- Lies on a plastic liner with four pallet pockets and keeps each pallet there while a magnetic hand pulls away with 1.6 N.
- Datum: machine centre, x right, y rearward. Pallets' coupling faces, and the way they point (anticlockwise from x): (−84.5, −39.9) 266°; (−100.3, −15.4) 255°; (−106.3, 23.6) 241°; (−103.8, 58.9) 221°.
- Pallet, from its coupling face: head 19 mm wide to 4 mm; neck 13 mm wide to 7.5; frame 17 mm wide to 32.5, narrowing to 8 mm at 41.7. It is lowered in from above.
- Magnets in the head at 7.5 mm either side of centre end 3.1 mm from the face, their axes level with the cover's top.
- The liner guides pallets with 0.35 mm of play. Its docks are 22 mm wide, from 4.6 to 44.5 mm.
- M2 screws come up at (−100, −54), (−117.5, −15) and (−125, 26.5), and end 2 mm above the liner.
- Wiped with 70 % ethanol. 300 a year.

The liner's pockets are open towards the hand, so something has to catch the pallet when the hand leaves. The pallet's neck offers the place. At each mouth I leave two hooks, 2.2 mm thick along the pull, with a 14.4 mm gap between them. The 13 mm neck drops through, and the 17 mm frame catches by 1.3 mm a side. Each hook takes only 0.8 N.

Round the frame the opening has 0.7 mm of play, twice the liner's. The plastic therefore guides the pallet sideways, and the metal edge doesn't scrape it.

The hooks stand 1.5 mm from the pallet's magnets. Ordinary steel would pull at them; 304 is hardly magnetic, and it stands ethanol without a coating.

All of this is a flat outline, so it is laser cut from 2 mm sheet, tumbled and polished. The three screws thread straight into the sheet: 2 mm is five turns of M2, and their ends finish flush.

The model, in CadQuery:

```python
"""Left dock cover."""

import math
import cadquery as cq

SHAFTS = [(-15, 42), (15, 42)]
LINK = 63
HAND_AT = (57, -8)
PALLET_W = 17
TEE_L, NECK_L, NECK_W, NOSE_W = 4, 3.5, 13, 8
CHIP_X = 8.5
CHIP_L = 24
CHIP_PLAY = 0.1
PLUNGER_X = CHIP_X + CHIP_L + 2 * CHIP_PLAY
PLUNGER_L = 9
PALLET_L = PLUNGER_X + PLUNGER_L
LEFT_DOCKS = [(204, 266), (184, 255), (154, 241), (130, 221)]
DOCK_COVER_T = 2
DOCK_MOUTH = 4.6
DOCK_END = 44.5
DOCK_W = 22
COVER_PLAY = 0.7


def polar(p, r, angle):
    return p[0] + r * math.cos(math.radians(angle)), p[1] + r * math.sin(math.radians(angle))


def spot(place, x, y):
    return (place * cq.Location((x, y, 0))).toTuple()[0][:2]


def hand_frame(link, forearm):
    x, y = polar(SHAFTS[0], LINK, link)
    return cq.Location((x, y, 0)) * cq.Location((0, 0, 0), (0, 0, 1), forearm) * cq.Location((*HAND_AT, 0))


def blend(body, points, radius):
    """Rounds the upright edges that stand at the given points."""
    edges = [body.edges(cq.selectors.NearestToPointSelector((x, y, DOCK_COVER_T / 2))).val() for x, y in points]
    return body.newObject(edges).fillet(radius)


DOCKS = [hand_frame(*d) for d in LEFT_DOCKS]
LINER_SCREWS = [(-100, -54), (-117.5, -15), (-125, 26.5)]


def dock_plate():
    """The docks of one side as one stepped outline."""
    w = DOCK_W / 2

    def meet(a, x, b, y):
        """The point on the line across dock a at x that lies at y in dock b."""
        turn = b.inverse * a
        y0, y1 = spot(turn, x, 0)[1], spot(turn, x, 1)[1]
        return spot(a, x, (y - y0) / (y1 - y0))

    pairs = list(zip(DOCKS, DOCKS[1:]))
    inside = [meet(a, DOCK_MOUTH, b, w) for a, b in pairs]
    mouths = [p for (a, b), q in zip(pairs, inside) for p in (spot(a, DOCK_MOUTH, w), q)]
    mouths += [spot(DOCKS[-1], DOCK_MOUTH, y) for y in (w, -w)]
    noses = [p for a, b in pairs[::-1] for p in (spot(b, DOCK_END, -w), meet(b, DOCK_END, a, -w))]
    noses += [spot(DOCKS[0], DOCK_END, y) for y in (-w, w)]

    plate = cq.Workplane("XY").polyline(mouths + noses).close().extrude(DOCK_COVER_T)
    plate = blend(plate, noses, 8)
    return blend(plate, inside, 2.2)


def pallet(play=0, shoulder=TEE_L + NECK_L):
    """The pallet's frame and pointed nose."""
    shoulder, w = shoulder - play, PALLET_W / 2 + play
    half = [(shoulder, w), (CHIP_X + CHIP_L + play, w), (PALLET_L + play, NOSE_W / 2 + play)]
    return (
        cq.Workplane("XY")
        .polyline([(x, -y) for x, y in half] + half[::-1])
        .close()
        .extrude(DOCK_COVER_T)
        .edges("|Z")
        .filter(lambda e: e.Center().x > CHIP_X)
        .fillet(2.5)
    )


# leaves hooks that keep the pallet by its neck
neck = cq.Workplane("XY", origin=(DOCK_MOUTH - 1, 0, 0)).box(
    CHIP_X - DOCK_MOUTH + 1, NECK_W + 2 * COVER_PLAY, DOCK_COVER_T, centered=(False, True, False)
)
pocket = pallet(COVER_PLAY).union(neck)

cover = dock_plate()
for dock in DOCKS:
    cover = cover.cut(cq.Workplane(obj=pocket.val().moved(dock)))

cover = cover.faces(">Z").workplane(origin=(0, 0, 0)).pushPoints(LINER_SCREWS).hole(2)

result = cover
```
